This piece carries one side of a 6 mm ABS flap, 314 mm long, on its pivot. The pivot is a shoulder screw of 8 mm diameter and 12 mm shoulder length. Its axis lies 8.5 mm below the flap's underside and 35 mm ahead of its rear edge. The shoulder also holds two plain washers of 1.6 mm and a wave washer that needs at least 0.5 mm. The well's floor is about 55 mm below the axis. When somebody leans on the open flap with 50 N at its front edge, its tail bears on a stop and levers up to 330 N on each pivot, away from the flap. Water and cleaning agents run over it. There are two in a product, so 600 a year.

The load pulls the ear off the flap, so the bond matters more than the hole. I make the ear from ABS like the flap, so that one solvent or adhesive joins both, and run its bonded edge over 106 mm: from 95 mm ahead of the pivot to 11 mm behind it. At 8 mm thickness that is 848 mm², and 330 N gives a mean of 0.4 MPa. The pull isn't even, and the long forward arm gives the joint length against peeling.

The thickness comes from the shoulder: 12 less two washers of 1.6 leaves 8.8 mm, of which the wave washer keeps 0.8.

The hole is drilled to 8.2 mm for a free turn. Below it remain 6.9 mm, which carry the pull in shear at 330 / (2 × 6.9 × 8) = 3 MPa. Forward, the ear tapers to 6 mm height, since only the bond is needed there. It is routed from 8 mm sheet: a laser would melt and char ABS of this thickness, spoil the edge for the bond and give off toxic fumes.

CAD program (CadQuery, mm):

```python
"""Lid ear."""

import cadquery as cq

LID_T = 6
PIVOT_DOWN = 14.5
EAR_T = 8

top = PIVOT_DOWN - LID_T
ear = (
    cq.Workplane("YZ")
    .polyline([(-95, top), (-95, top - 6), (-10, -11), (11, -11), (11, top)])
    .close()
    .extrude(EAR_T / 2, both=True)
    .edges(cq.selectors.NearestToPointSelector((0, -10, -11)))
    .fillet(20)
    .edges(cq.selectors.NearestToPointSelector((0, 11, -11)))
    .fillet(10)
    .faces(">X")
    .workplane(origin=(0, 0, 0))
    .hole(8.2)
)

result = ear
```
